Something has to hold a 9 g lithium pouch cell still inside a toy drone's battery pack. The cell is 20 mm wide, 30.5 mm long without its sealed end and 7 mm thick, with edges rounded to 1.2 mm; it lies on a flat plastic lid, and the case's ceiling is 8.2 mm above that lid. A wall hit stops the toy at about 125 m/s², the pouch must not be pinched or pierced and needs room to swell with age, and the packs are put together by hand at 100,000 a year.

Double-sided foam tape spreads the load over the soft pouch and has no edges to pierce it, where a clamp or rib would press on one spot. At 125 m/s² the cell pulls with 0.009 × 125 = 1.1 N. Over 16 x 24 mm that's 0.003 N/mm², very little for such a tape.

The pad is smaller than the cell's flat face, which is 17.6 x 28.1 mm inside the rounded edges, so it sticks over its whole area and tolerates careless placing.

It's 0.5 mm thick. With the 7 mm cell that leaves 8.2 - 7.5 = 0.7 mm under the ceiling, a tenth of the cell's thickness for swelling. The pads are kiss-cut on their liner, with 0.5 mm corner radii, so they peel off ready to use.

CAD program (CadQuery, mm):

```python
"""Cell tape."""

import cadquery as cq

TAPE_W, TAPE_L, TAPE_T = 16, 24, 0.5
FOAM_CORNER = 0.5

tape = (
    cq.Workplane("XY")
    .rect(TAPE_W, TAPE_L)
    .extrude(TAPE_T)
    .edges("|Z")
    .fillet(FOAM_CORNER)
)

result = tape
```
